This piece joins a humanoid robot's elbow drive to the tube that forms the top of its upper arm. Measure from the elbow axis and the drive's mounting face.

- Elbow drive: boss 60 mm across and 2.5 high, six M3 on a 68 circle. Its body, 74 across and 82 long, lies on the arm's side of the face. Its output, 7 mm out on the other side, turns the forearm's bracket.
- Tube: parallel to the arm and square to the elbow axis, its centre 39 mm from the face on the body's side. Bore 75.4, outside 78, wall 1.3. It ends 73 above the elbow and takes six radial M3 screws at 77.
- Another drive hangs in the tube, down to 82 above the elbow.
- A skin is held by two M3 screws, 48 and 61 above the elbow, on the mounting-face side.
- Peak torque: 57 N m about the elbow and about the arm.
- 40 a year, used indoors.

The drive's face and the tube's axis are 39 mm apart, so the arm's load has to turn a corner. I mill the piece from one block of 7075-T6, which leaves no joint at that corner.

A 6 mm rail carries the drive in a ring of 38 mm radius. From the rail, two 3 mm cheeks taper out to a 4 mm plate under the tube and brace it over nearly its full width. They start 39 mm above the elbow axis and 15 mm to either side of it, 4.8 mm clear of the drive's body.

A collar 75.28 across slides into the tube with 0.12 of play. It is 8 mm high and ends at 81, 1 mm short of the drive above. Its 67 bore leaves a wall of about 4 mm for the six radial threads. At 57 N m about the arm each screw passes 57 / 0.039 / 6 = 244 N. The same torque about the elbow bends the joint and puts up to twice that on one screw, or 125 MPa of bearing on the tube's wall.

The skin's two screws are countersunk into the rail.

CAD program (OpenSCAD, mm):

```openscad
// Upper arm. z = 0 is the elbow drive's mounting face, y is up. Two cheeks brace the rail against the collar that the tube is screwed to.

$fn = 192;
eps = 0.01;

LEAD_IN = 0.4;
CLEAR = 3.4;  // M3
HEAD = 5.5;  // ISO 4762, M3
SUNK = 2.24;  // ISO 10642: head over thread diameter
MOUNT_SCREWS = [30:60:330];
TIE_SCREWS = [0:60:300];

// The arm's drive
boss = 60;
mount_pcd = 68;
mount_screw = 3;
mount_angles = TIE_SCREWS;

RING_T = 6;
RING_R = 38;
ELBOW_FACE = 39;  // the elbow drive's mounting face, inward of the arm's axis
COLLAR_PLAY = 0.12;  // comes off the milled collar that the upper arm's tube slides over
// the upper arm's tube round the twist drive; heights from the elbow
TUBE_D = 78;
TUBE_BORE = 75.4;
TUBE_END = 73;
TUBE_SCREW_Z = 77;
COLLAR_BORE = 67;
COLLAR_T = 4;
COLLAR_H = 8;
RAIL_W = 36;
CHEEK_T = 3;
CHEEK_FILLET = 9.6;
UPPER_SHELL_SCREWS = [48, 61];

half = RAIL_W / 2;
side = ELBOW_FACE + RING_T;
low = TUBE_END - COLLAR_T;

function polar(r, angle, about = [0, 0]) = about + r * [cos(angle), sin(angle)];

function wrap(angle) = angle - 360 * floor(angle / 360);

// The outline of a band laid anticlockwise round circles [x, y, r]; a negative r is a hollow.
function belt(circles) =
    let (
        n = len(circles),
        normals = [
            for (k = [0:n - 1])
                let (a = circles[k], b = circles[(k + 1) % n], d = b - a)
                atan2(d[1], d[0]) - acos((a[2] - b[2]) / norm([d[0], d[1]]))
        ]
    )
    [
        for (k = [0:n - 1])
            let (
                c = circles[k],
                r = c[2],
                start = normals[(k + n - 1) % n],
                sweep = r > 0 ? wrap(normals[k] - start) : -wrap(start - normals[k]),
                steps = r == 0 ? 0 : ceil($fn * abs(sweep) / 360)
            )
            for (i = [0:steps])
                polar(r, start + sweep * i / max(steps, 1), [c[0], c[1]])
    ];

module rounded_box(x0, x1, y0, y1, r) {
    translate([x0 + r, y0 + r])
        offset(r = r)
            square([x1 - x0 - 2 * r, y1 - y0 - 2 * r]);
}

// Holes go down from z = 0.
module drilled(d, depth) {
    translate([0, 0, -depth])
        cylinder(d = d, h = depth + eps);
}

module counterbored(m, depth) {
    drilled(HEAD + 0.5, m + 0.2);
    drilled(CLEAR, depth);
}

module countersunk(m, depth) {
    sink = (SUNK * m - CLEAR) / 2;
    translate([0, 0, -sink])
        cylinder(r1 = CLEAR / 2, r2 = SUNK * m / 2 + eps, h = sink + eps);
    drilled(CLEAR, depth);
}

// The bore and screw holes that take a drive.
module drive_mount(thickness) {
    drilled(boss, thickness + eps);
    translate([0, 0, -thickness - eps])
        cylinder(r1 = boss / 2 + LEAD_IN + eps, r2 = boss / 2, h = LEAD_IN + eps);
    for (angle = mount_angles)
        translate(polar(mount_pcd / 2, angle))
            counterbored(mount_screw, thickness + eps);
}

module cheeks() {
    difference() {
        rotate([90, 0, 90])
            linear_extrude(RAIL_W, center = true)
                polygon([
                    [RING_R + 1, 0],
                    [RING_R + 1, -6],
                    [low - 2, -ELBOW_FACE - COLLAR_BORE / 2],
                    [low, -ELBOW_FACE - COLLAR_BORE / 2],
                    [low, 0]
                ]);
        translate([0, 0, -2 * ELBOW_FACE])
            linear_extrude(2 * ELBOW_FACE + eps) {
                rounded_box(CHEEK_T - half, half - CHEEK_T, 0, low, CHEEK_FILLET);
                // opens the end between the two fillets
                translate([CHEEK_T + CHEEK_FILLET - half, low - 1])
                    square([2 * (half - CHEEK_T - CHEEK_FILLET), 1 + eps]);
            }
    }
}

module rail() {
    linear_extrude(RING_T)
        polygon(belt([
            [0, 0, RING_R],
            [half + 30, 49, -30],
            [half, low, 0],
            [-half, low, 0],
            [-half - 30, 49, -30]
        ]));
}

// z = 0 is the face that the tube's end sits on.
module collar() {
    difference() {
        union() {
            translate([0, 0, -COLLAR_T])
                linear_extrude(COLLAR_T)
                    polygon(belt([[0, 0, TUBE_D / 2], [-half, -side, 0], [half, -side, 0]]));
            translate([0, 0, -COLLAR_T / 2])
                cylinder(d = TUBE_BORE - COLLAR_PLAY, h = COLLAR_H + COLLAR_T / 2);
        }
        translate([0, 0, COLLAR_H])
            drilled(COLLAR_BORE, COLLAR_H + COLLAR_T + eps);
        for (angle = MOUNT_SCREWS)
            rotate([0, 0, angle + 30])
                translate([TUBE_BORE / 2, 0, TUBE_SCREW_Z - TUBE_END])
                    rotate([0, 90, 0])
                        drilled(3, 5);
    }
}

difference() {
    union() {
        cheeks();
        rail();
        translate([0, TUBE_END, -ELBOW_FACE])
            rotate([-90, 0, 0])
                collar();
    }
    translate([0, 0, RING_T]) {
        drive_mount(RING_T);
        for (y = UPPER_SHELL_SCREWS)
            translate([0, y, 0])
                countersunk(3, RING_T + eps);
    }
}
```
